Seen from a slit about 68 mm away, this is the fine upright line that a compass user sets on a distant mark. With the lid's centre as datum, it spans a slot 31.7 mm long in a plate 1.2 mm thick, and passes through 1.4 mm holes at 19.2 mm either side to M1.6 screws at 22.1 mm, whose heads are 3.2 mm across. It must lie on the centre line, stay taut through knocks and rain, leave a magnetic needle undisturbed and cover no more than half a degree of the view. Supply is for 50,000 compasses a year.

Soft copper is non-magnetic, resists rain and takes tight bends without springing back. At 0.4 mm in diameter it covers 0.4 / 68 rad = 0.34 degrees of the view.

The wire runs along the plate's underside, across the slot, and up through both holes. The holes therefore keep it within 0.5 mm of the centre line, and the screws hold it. The bends have a 0.5 mm radius on the centre line.

On top, each end leads to its screw and hooks 190 degrees round it, clockwise, so tightening the screw draws the wire taut as it clamps. The hook's centre line has a radius of 1.25 mm: it clears the 0.8 mm radius of the thread and stays under the head, which reaches 1.6 mm. A wire machine straightens, bends and cuts it, and it takes its last bends as it is threaded through the lid.

The part in FreeCAD (millimetres):

```python
"""Sighting wire. The lid's centre lies on the z axis, with the lid's outer face at z = 24."""

import FreeCAD as App
import Part
from FreeCAD import Vector
from math import asin, cos, degrees, radians, sin

WALL = 1.2
LID_TOP = 24
WIRE_D = 0.4
WIRE_BEND = 0.5
WIRE_HOLE_Y = 19.2
HOOK_R, HOOK_ANGLE = 1.25, 190  # under each screw head
SCREW_Y = 22.1
LID_IN = LID_TOP - WALL


def ray(r, angle):
    return Vector(r * cos(radians(angle)), r * sin(radians(angle)), 0)


def half_turn(points):
    """The same points at the other end of the wire, in reverse order."""
    return [Vector(-p.x, -p.y, p.z) for p in reversed(points)]


def wire_path():
    """Under the slot, up through both holes and clockwise round each screw."""
    low, high, reach = LID_IN - WIRE_D / 2, LID_TOP + WIRE_D / 2, SCREW_Y - WIRE_HOLE_Y
    start = 180 + degrees(asin(HOOK_R / reach))  # where the wire meets the hook
    screw = Vector(0, SCREW_Y, high)
    hook = [screw + ray(HOOK_R, start - turn) for turn in (0, HOOK_ANGLE / 2, HOOK_ANGLE)]
    half = [Vector(0, WIRE_HOLE_Y, low), Vector(0, WIRE_HOLE_Y, high), hook[0]]
    points = half_turn(half) + half

    edges = [Part.Arc(*half_turn(hook)).toShape()]
    here = points[0]
    for before, corner, after in zip(points, points[1:], points[2:]):
        bend_start = corner + (before - corner).normalize() * WIRE_BEND
        bend_end = corner + (after - corner).normalize() * WIRE_BEND
        centre = bend_start + bend_end - corner  # every corner is square
        bend_mid = centre + (corner - centre).normalize() * WIRE_BEND
        edges.append(Part.makeLine(here, bend_start))
        edges.append(Part.Arc(bend_start, bend_mid, bend_end).toShape())
        here = bend_end
    edges.append(Part.makeLine(here, points[-1]))
    edges.append(Part.Arc(*hook).toShape())
    return Part.Wire(edges)


path = wire_path()
d = WIRE_D

first = path.Edges[0]
profile = Part.Wire(
    Part.makeCircle(
        d / 2,
        first.valueAt(first.FirstParameter),
        first.tangentAt(first.FirstParameter),
    )
)
wire = path.makePipeShell([profile], True, False, 1)

result = wire
Part.show(result)
```
